We need the upper half of the knee in a folding lid stay. The knee must lock slightly past centre and hold by friction.

Datum: the knee's pivot axis; y runs up the straightened stay, x to one side.

- Line through the stay's end pivots: x -4. The lid's weight pushes along it with 5 N.
- Stop: a tab on the lower link, its face at x -10, from y 9 to 16. Your part rests on it when the stay is straight.
- Knee rivet: 5 mm shoulder, head 8.5 across. Between that head and the lower link are 3.2 mm, for your part and two disc springs 10 mm across. The springs give 270 N when they take up 1.2 mm together.
- Stay arm: 12 wide and 2 thick, centred on x -4, lapped on your part's spring side. It has 3.1 mm rivet holes at y 35 and 45, and from y 50.5 up it steps 2 mm over into your part's plane.

The two halves turn by 167 degrees. 20,000 a year, in a damp tank.

The springs want 1.2 mm of the 3.2 under the rivet's head, so the link is 2 mm thick. That thickness sets the 270 N, and with it the knee's friction. It is a flat DC01 blank from a progressive die, zinc plated against the damp.

Round the pivot I put a 20 mm eye, which fully supports the 10 mm springs. The strip is 12 mm wide like the arm and centred on x -4, so its edge runs straight at x -10, tangent to the eye. That edge is the stop face and needs no extra feature. The lid's 5 N acts 4 mm off the pivot and turns the link against the tab with 20 N mm.

The pivot hole is 5.3 mm, for free turning on the 5 mm shoulder. Two 3.1 mm holes take the lap rivets; two of them keep link and arm in line. The strip ends at y 50, just short of the arm's step, with its corners rounded to 1 mm.

CAD program (OpenSCAD, mm):

```openscad
// Upper link.

$fn = 96;

STRIP_T = 2;
STRIP_W = 12;
STAY_L = 192;
LAP_HOLES = [51, 61];
LINK_L = 50;
LAP_RIVET = 3;
EYE_D = 20;
KNEE_OFFSET = (EYE_D - STRIP_W) / 2;
END_R = 1;
PIVOT_D = 5;
PIVOT_PLAY = 0.3;
RIVET_PLAY = 0.1;
LAP_HOLE = LAP_RIVET + RIVET_PLAY;
eps = 0.01;

// A knee link about its pivot, running toward +y; its straight edge lies at -x.
module link_outline() {
    circle(d = EYE_D);
    translate([-KNEE_OFFSET, 0])
        hull() {
            translate([-STRIP_W / 2, 0])
                square([STRIP_W, LINK_L - END_R]);
            for (side = [-1, 1])
                translate([side * (STRIP_W / 2 - END_R), LINK_L - END_R])
                    circle(r = END_R);
        }
}

module hole(d) {
    translate([0, 0, -eps])
        cylinder(d = d, h = STRIP_T + 2 * eps);
}

difference() {
    linear_extrude(STRIP_T)
        link_outline();
    hole(PIVOT_D + PIVOT_PLAY);
    for (y = LAP_HOLES)
        translate([-KNEE_OFFSET, STAY_L / 2 - y, 0])
            hole(LAP_HOLE);
}
```
